A robot's waist must turn slightly more than a full circle and then meet a hard stop. Design the loose lever that makes this possible: a passing pin pushes it aside until it rests on a buffer.

Datum is the lever's pivot, on a flat seat. The waist axis is 402 mm away. The pin, 36 mm in diameter, travels round that axis at 322 mm radius, its lower end 3 mm above the seat. Two round buffers, 64 mm in diameter, stand 33.6 mm towards the axis and 84.4 mm to either side. They are polyurethane sleeves of 95 Shore A, 20 mm high, each round a fixed steel bush of 35.92 mm. The lever turns on a fixed bush of 35.92 mm, under a 44 mm flange 21.4 mm above the seat.

In a crash up to 23000 N m about the waist axis drive the pin against the lever, and it presses square on the flank. When the waist turns back, the pin must catch the lever again and push it to the other side. Dusty hall; 400 a year.

The lever should be squeezed between pin and buffer, not bent. With a finger 22 mm wide it meets the buffer at 40°. The buffer then bears 80 mm from the pivot and the pin at 82 mm on the other flank. The line of the pin's push passes the waist axis at 226 mm, so 23000 N m give 102 kN. That 2 mm offset makes 204 N m at 102 kN, about 125 MPa in the finger.

The buffer does not stay round under such a load, though. Crushed to half its 14 mm, it would have to bear over 125 MPa, far more than this polyurethane can. At worst the lever swings on to the buffer's steel bush, at 50°. The push then passes the waist axis at 163.5 mm, which gives 141 kN. The pin bears at 96.7 mm and the buffer at 86.1 mm, and that offset makes 1490 N m, about 925 MPa in the finger.

The finger's end is centred 106 mm out, because the returning pin has to catch it. Swung aside, the tip overlaps the pin's path by 23 mm; ending at 80 mm it would overlap by only 6.

Everything is one flat outline, so I laser-cut it from 20 mm S960QL, which leaves 1.4 mm under the bush's flange. This steel yields at 960 MPa, so the finger bears the 925 MPa, if only just. S355 of this thickness yields at 345 MPa: in a full crash the finger would bend and could let the pin past. The bore is reamed to 36 mm in a round head of 56 mm, and 12 mm fillets lead into the finger. A full crash will dent the flank where the round pin bears, so the lever should be inspected afterwards.

The part in OpenSCAD (millimetres):

```openscad
// Stop lever.

$fn = 96;

STOP_FINGER = 22;
STOP_BUSH = 36;
STOP_REACH = 106;
STOP_LEVER_THICK = 20;  // S960QL plate; S355 would bend in a full crash
HUB_RADIUS = 28;
ROOT_FILLET = 12;

module finger() {
    hull() {
        circle(d = STOP_FINGER);
        translate([STOP_REACH, 0]) circle(d = STOP_FINGER);
    }
}

module outline() {
    difference() {
        offset(r = -ROOT_FILLET) offset(delta = ROOT_FILLET)
            union() {
                circle(r = HUB_RADIUS);
                finger();
            }
        circle(d = STOP_BUSH);
    }
}

linear_extrude(height = STOP_LEVER_THICK) outline();
```
